The lever of a juicer swings 87° on this pin, several times at each use, in a wet kitchen and in plain view. Measured outward from the hinge's middle, the pin passes on each side through a bracket wall from 11.8 to 15.7 mm with a 6.1 mm bore, then a lever cheek from 16.3 to 18.75 mm with a 6.0 mm bore, whose outer face has a 9 mm round recess for whatever holds the pin. Forcing the empty lever against its stop puts 1.3 kN across the pin, shared by both sides; it must go in from one side at final assembly and come out again for repair, 100,000 times a year.

Stainless 304 suits the wet and needs no finish. The pin is 5.9 mm thick, free in both bores, and 38 mm long under its head. The recesses are 37.5 mm apart, so 0.5 mm of end play keeps the cheeks from being clamped.

Cold heading forms the 8.5 mm domed head from wire with little waste. A 1.2 mm slot lets a screwdriver hold it. The far end is drilled and tapped M4 for a screw, so the pin can be taken out again.

The tapped hole weakens the section that is loaded. Each side carries 650 N over about 3.8 mm between wall and cheek, 2.5 Nm. On a 5.9 mm tube with a 4 mm hole that is about 155 MPa in bending, which the cold-worked steel bears.

The model, in OpenSCAD:

```openscad
// Hinge pin, along Z. The origin is under its head, 19 mm from the hinge's middle, and the shank runs toward -Z.

$fn = 96;

HINGE_PIN_D = 5.9;
HINGE_PIN_L = 38;
HEAD_D = 8.5;
HEAD_H = 2.6;
HEAD_R = 1.2;
SLOT_W = 1.2;
SLOT_H = 1.3;
// M4 in the pin's far end
TAP_D = 4;
TAP_L = 9.5;
TAP_DRILL = 3.3;
DRILL_L = 12;

eps = 0.01;

module head() {
    rotate_extrude()
        hull() {
            square([HEAD_D / 2, HEAD_H - HEAD_R]);
            square([HEAD_D / 2 - HEAD_R, HEAD_H]);
            translate([HEAD_D / 2 - HEAD_R, HEAD_H - HEAD_R])
                circle(r = HEAD_R);
        }
}

module shank() {
    translate([0, 0, -HINGE_PIN_L])
        cylinder(d = HINGE_PIN_D, h = HINGE_PIN_L + eps);
}

module slot() {
    translate([0, 0, HEAD_H])
        cube([2 * HEAD_D, SLOT_W, 2 * SLOT_H], center = true);
}

module tap() {
    translate([0, 0, -HINGE_PIN_L])
        rotate_extrude()
            polygon([
                [0, -eps],
                [TAP_D / 2, -eps],
                [TAP_D / 2, TAP_L],
                [TAP_DRILL / 2, TAP_L],
                [TAP_DRILL / 2, DRILL_L],
                [0, DRILL_L + 1]
            ]);
}

module pin() {
    difference() {
        union() {
            head();
            shank();
        }
        slot();
        tap();
    }
}

pin();
```
